Three decks hold the contacts of a two-pole rotary switch (400 V, 12 A, 6 kV between poles). Design the front one, 100,000 a year, within 50 x 50 mm. Measure from the shaft axis and the left cell's rear face; the right cell lies 5 mm further forward.

- Cam: 16 mm across, from 1.9 to 11.9 mm.
- Each cell, centred 4.4 mm inside: a 3 mm thick follower sliding 1.8 mm outward against a 4.4 mm spring, which ends 19.5 mm out.
- Each cell: two terminals with 1.2 mm legs, 11 mm out, notched from 5.55 to 8.05 mm above and below the axis. Wire pads at x = 16 and -6 mm.
- Front, at 17.5 mm: detent housing with 4.6 mm bores, 6 mm deep, at (-18.7, 6.5) and (18.7, -6.5). Its 2.2 mm screws end at that face.
- Rear: second deck's latches at (21, 2.5) and (-21, -2.5), with 7.6 mm eyes. Its front face has a 1.9 mm deep groove on each side, from 19.45 to 20.55 mm out, reaching 10.05 mm above and below the axis.

Arcs burn inside this deck and two poles share it, so each contact gets its own closed cell. Flame-retardant polyamide insulates, and injection moulding forms both cells with their guides and seats in one piece.

- **Moving parts:** the bore is 16.8 mm at the rear, 0.4 mm clear of the cam. Followers slide in 3.4 mm slots, and 4.8 mm pockets hold the springs.
- **Terminals:** the leg slots narrow from 1.35 to 1.2 mm and grip the brass at the floor. A 1.3 mm sill enters each leg's notch and takes a pull on the wire.
- **Poles:** a 1.2 mm barrier stands 1.5 mm above the block's top and bottom.
- **Front:** it is hollow down to 1.2 mm floors over the cells. Two 4.5 mm posts run 6 mm into the housing's bores, so the screws thread in them. At least 2.7 mm of plastic remains between pilot hole and cell.
- **Rear:** the side walls run 1.8 mm into the next deck. Catches with a 10° lean make its latches wedge the seam shut.

CAD program (CadQuery, mm):

```python
"""First deck. Hollow in front, where the detent housing is screwed on."""

from math import cos, radians, sin, tan
import cadquery as cq

DRAFT, WALL, CORNER = 0.5, 1.2, 0.5
FIT = 0.05
PLAY = 0.2
SIDES = (-1, 1)
HEAD_ROOM = 6
TIE_X = 18.7
TIE_Y = 6.5
TIE_D = 2.2
TIE_L = 16
TIES = [(-TIE_X, TIE_Y), (TIE_X, -TIE_Y)]
POST_D, POST_L = 4.5, 6  # the tie screws end in these posts, well ahead of the arc chambers
HOUSING_L = 16
BLOCK_W = 44
BLOCK_H = 39
BLOCK_WALL = 1.6
PITCH = 10
FIRST_DECK = 17.5
STEP, STEP_LEAN, CELL = PITCH / 2, 0.1, PITCH - WALL
CHANNEL_X, LATCH_X, LATCH_Y, LATCH_W = 20.5, 21, 2.5, 12.2
EYE_W, EYE_FROM, EYE_TO, CATCH, CATCH_LEAN = 7.6, 1.5, 5, 0.5, 10
LAP_X, LAP, LEDGE_X = 19.55, 1.8, 18.4  # side walls lap into the next piece: over 6.3 mm of creepage from the springs
BARRIER_TOP = 21
CAM_R = 8
BORE_R = CAM_R + 0.4
STRIP, LEG_X, LEG_FOOT = 1.2, 11, 2.9
SILL_FROM, SILL_TO, SILL_H = 5.6, 8, 1.3  # a sill in the leg's notch takes a pull on the wire
FOLLOWER_T = 3
CHAMBER_X, CHAMBER_Y, GUIDE_X, GUIDE_Y, SPRING_SEAT = 3, 10, 12.4, 3.8, 19.5
CLOSED_SPRING_D = 4.4
STAGGER, SLANT, PAD_Y, PAD_Z = 5, 30, 15.5, 4.9
SCREW_ROOM = 2.4
WINDOW_W, POCKET_Y = 8, 11.5


def span(sketch, x0, x1, y0, y1, mode="a"):
    """A rectangle between limits, in the sketch at hand."""
    return sketch.push([((x0 + x1) / 2, (y0 + y1) / 2)]).rect(abs(x1 - x0), abs(y1 - y0), mode=mode).reset()


def bar(z, x0, x1, y0, y1):
    """A rectangle between limits at height z, ready to extrude."""
    return cq.Workplane("XY", origin=((x0 + x1) / 2, (y0 + y1) / 2, z)).rect(abs(x1 - x0), abs(y1 - y0))


def beyond(plane, offset):
    """All the room on the far side of a plane."""
    return cq.Workplane(plane).workplane(offset=offset).rect(4 * BLOCK_W, 4 * BLOCK_W).extrude(2 * BLOCK_W)


def ahead(side):
    return STEP if side > 0 else 0


def pad_plane(side):
    """The wire face of a deck's upper terminal: Z along its screw, Y the way the wire leaves."""
    origin = (side * LEG_X, PAD_Y, PAD_Z + ahead(side))
    return cq.Plane(origin, xDir=(-1, 0, 0), normal=(0, sin(radians(SLANT)), -cos(radians(SLANT))))


def cell_room(side):
    """The hollows of one contact: arc chamber, follower guide, spring pocket and two terminal pockets."""
    rear, leg = ahead(side), side * LEG_X
    x = leg + STAGGER
    slot = STRIP / 2 + CELL * tan(radians(DRAFT))  # it narrows to grip the leg at the floor
    spring, guide = CLOSED_SPRING_D / 2 + PLAY, FOLLOWER_T / 2 + PLAY

    # the wire's window, down to the terminal's seat
    windows = (
        bar(rear, x - WINDOW_W / 2, x + WINDOW_W / 2, POCKET_Y, BLOCK_H / 2 + 1)
        .extrude(CELL, taper=DRAFT)
        .intersect(beyond(pad_plane(side), -STRIP))
        .mirror("XZ", union=True)
    )

    plan = span(cq.Sketch(), side * CHAMBER_X, side * LAP_X, -CHAMBER_Y, CHAMBER_Y)
    plan.vertices().fillet(CORNER).reset().circle(BORE_R + WALL, mode="s")
    span(plan, 0, side * GUIDE_X, -GUIDE_Y, GUIDE_Y, "s")
    for up in SIDES:
        span(plan, side * (SPRING_SEAT - 3), side * BLOCK_W, up * spring, up * (spring + WALL), "s")
    span(plan, side * (CAM_R - 1), side * GUIDE_X, -guide, guide)
    for up in SIDES:
        span(plan, leg - slot, leg + slot, up * (LEG_FOOT - 0.1), up * PAD_Y)
        span(plan, x, leg - slot, up * POCKET_Y, up * (PAD_Y + 1.5))
        span(plan, x - SCREW_ROOM, x + SCREW_ROOM, up * POCKET_Y, up * (BLOCK_H / 2 + 1))
    plan.clean()
    room = cq.Workplane("XY", origin=(0, 0, rear)).placeSketch(plan).extrude(CELL, taper=DRAFT).union(windows)

    # a ledge bears the spring's end
    ledge = bar(rear + CELL, side * LEDGE_X, side * BLOCK_W, -CHAMBER_Y - PLAY, CHAMBER_Y + PLAY)
    room = room.cut(ledge.extrude(spring - CELL / 2, taper=DRAFT))
    for up in SIDES:
        sill = bar(rear + CELL, leg - STRIP, leg + STRIP, up * SILL_FROM, up * SILL_TO)
        room = room.cut(sill.extrude(-SILL_H, taper=DRAFT))
    return room


def lap(side):
    """The side wall runs on into the next piece and locates it; its bevel leads the contact spring in."""
    return (
        bar(ahead(side), side * LAP_X, side * CHANNEL_X, -CHAMBER_Y, CHAMBER_Y)
        .extrude(-LAP, taper=DRAFT)
        .edges("<Z")
        .edges(cq.selectors.NearestToPointSelector((0, 0, 0)))
        .chamfer(0.3)
    )


def coring(side):
    """A pocket from behind. Its end slopes: it is deepest toward the axis."""
    pad = pad_plane(side)
    under = cq.Plane(pad.origin + cq.Vector(0, 0, PITCH), xDir=pad.xDir, normal=pad.yDir * -1)
    spare = LEG_X - side * (STAGGER + 0.7)
    plan = span(
        cq.Sketch(),
        side * (spare - WINDOW_W / 2),
        side * (spare + WINDOW_W / 2),
        POCKET_Y,
        BLOCK_H / 2 - BLOCK_WALL,
    )
    plan.vertices().fillet(CORNER).reset()
    return (
        cq.Workplane("XY", origin=(0, 0, ahead(side)))
        .placeSketch(plan)
        .extrude(CELL, taper=DRAFT)
        .intersect(beyond(under, HEAD_ROOM / 2 + WALL))
        .mirror("XZ", union=True)
    )


def catch_barb(side):
    """The catch leans, so that the latch wedges the seam shut."""
    rear = ahead(side)
    foot, crest, lean = side * CHANNEL_X, side * (LATCH_X + CATCH), tan(radians(CATCH_LEAN))
    catch = rear + EYE_TO - CATCH * lean
    return (
        cq.Workplane("XZ", origin=(0, side * LATCH_Y, 0))
        .polyline([
            (foot, rear + EYE_FROM + PLAY),
            (crest, catch - 0.6),
            (crest, catch),
            (foot, catch + abs(crest - foot) * lean),
        ])
        .close()
        .extrude(EYE_W / 2 - PLAY, both=True)
    )


# the block, its right half stepped forward
step = (
    cq.Workplane("XZ")
    .polyline([(-STEP_LEAN, 0), (STEP_LEAN, STEP), (BLOCK_W, STEP), (BLOCK_W, -1), (-STEP_LEAN, -1)])
    .close()
    .extrude(BLOCK_H, both=True)
)
deck = (
    cq.Workplane("XY", origin=(0, 0, FIRST_DECK))
    .placeSketch(cq.Sketch().rect(BLOCK_W, BLOCK_H).vertices().fillet(0.5).reset())
    .extrude(-FIRST_DECK, taper=DRAFT)
    .cut(step)
)

# barrier between the poles
deck = deck.union(bar(STEP + PITCH, PLAY, PLAY + WALL, -BARRIER_TOP, BARRIER_TOP).extrude(-PITCH, taper=DRAFT))
deck = deck.cut(cq.Workplane("XY").circle(BORE_R).extrude(FIRST_DECK, taper=DRAFT))

for side in SIDES:
    rear, latch = ahead(side), side * LATCH_Y
    deck = deck.cut(cell_room(side)).cut(coring(side))
    # channel and barb for the next piece's latch
    channel = bar(
        rear,
        side * CHANNEL_X,
        side * (CHANNEL_X + 2),
        latch - LATCH_W / 2 - PLAY,
        latch + LATCH_W / 2 + PLAY,
    ).extrude(FIRST_DECK - rear)
    deck = deck.cut(channel).union(catch_barb(side)).union(lap(side))

# the hollow in front
for side, tie in zip(SIDES, TIES):
    plan = span(
        cq.Sketch(),
        side * WALL / 2,
        side * (CHANNEL_X - WALL),
        BLOCK_WALL - BLOCK_H / 2,
        BLOCK_H / 2 - BLOCK_WALL,
    )
    plan.vertices().fillet(CORNER).reset().circle(BORE_R + WALL, mode="s")
    plan.push([tie]).circle((POST_D + PLAY) / 2, mode="s").reset().clean()
    deck = deck.cut(
        cq.Workplane("XY", origin=(0, 0, FIRST_DECK))
        .placeSketch(plan)
        .extrude(PITCH + ahead(side) - FIRST_DECK, taper=DRAFT)
    )

posts = (
    cq.Workplane("XY", origin=(0, 0, FIRST_DECK))
    .pushPoints(TIES)
    .circle(POST_D / 2)
    .extrude(POST_L, taper=2 * DRAFT)
)
screw_holes = (
    cq.Workplane("XY", origin=(0, 0, FIRST_DECK + POST_L))
    .pushPoints(TIES)
    .circle((0.8 * TIE_D + FIT) / 2)
    .extrude(HOUSING_L - TIE_L - POST_L - 1, taper=DRAFT)
)

result = deck.union(posts).cut(screw_holes)
```
